Twelve moving contacts bridge the poles of a 250 A switch, four side by side in each pole, so 360,000 are needed a year. Each carries 62.5 A, and 2 kA for a second, between two fixed contacts 4 mm thick, touching them 20 mm either side of the shaft. It slides onto them sideways, pressed by a spring with about 22 N at each contact point. Two blades lie next to each other in a rotor opening 16.2 mm wide. When open, a blade rests on an insulating slab 4.9 mm thick with a 3.3 mm through hole on its centre line, shared with a blade on the opposite face; the contact points of the two must then be 3.5 mm apart. The housing leaves a radius of 25.5 mm.

Two blades must fit in 16.2 mm, so each is 8 mm wide. At 2.5 mm thick it has 20 mm² and carries 3.1 A/mm². Copper strip is stamped, tumbled and silver plated; a machined contact would be out of the question at 360,000 a year.

- Domes are embossed at 20 mm from the middle. Their height follows from the slab: (4.9 - 3.5) / 2 = 0.7 mm. A 2 mm radius round the crown lets them slide sideways without digging in.
- A half-sheared peg, 3 mm in diameter and 1.3 mm high, drops into the slab's hole and stops the blade from creeping endways. It stays short of the slab's middle, so the opposite peg has room. It leaves a 1.2 mm web, and so 16 mm² or 3.9 A/mm² at that point.
- The ends are full rounds. The blade is 48 mm long, and its tips turn at 24.4 mm, inside the housing.

The model, in OpenSCAD:

```openscad
// Contact blade.

$fn = 96;

BLADE_W = 8;
BLADE_T = 2.5;
DOME_AT = 20;
DOME_D = 3.1;
DOME_R = 2;
DOME_H = 0.7;
PEG_D = 3;
PEG_H = 1.3;

eps = 0.01;

module blade_outline() {
    hull()
        for (x = [-DOME_AT, DOME_AT])
            translate([x, 0]) circle(d = BLADE_W);
}

// 45 degree cone with its top edge rounded by DOME_R
module dome() {
    arc_x = DOME_D / 2 - DOME_R * tan(22.5);
    arc_z = DOME_H - DOME_R;
    steps = 12;
    rotate_extrude()
        polygon(concat(
            [[0, -eps], [DOME_D / 2 + DOME_H, -eps], [DOME_D / 2 + DOME_H, 0]],
            [for (i = [0:steps])
                let (a = 45 + 45 * i / steps)
                [arc_x + DOME_R * cos(a), arc_z + DOME_R * sin(a)]],
            [[0, DOME_H]]
        ));
}

module dome_recess() {
    translate([0, 0, -eps])
        cylinder(h = DOME_H + eps, r1 = DOME_D / 2 + DOME_H + eps, r2 = DOME_D / 2);
}

// a half-sheared peg and embossed contact domes
difference() {
    union() {
        linear_extrude(BLADE_T) blade_outline();
        translate([0, 0, BLADE_T - eps]) cylinder(h = PEG_H + eps, d = PEG_D);
        for (x = [-DOME_AT, DOME_AT])
            translate([x, 0, BLADE_T]) dome();
    }
    translate([0, 0, -eps]) cylinder(h = PEG_H + eps, d = PEG_D);
    for (x = [-DOME_AT, DOME_AT])
        translate([x, 0, 0]) dome_recess();
}
```
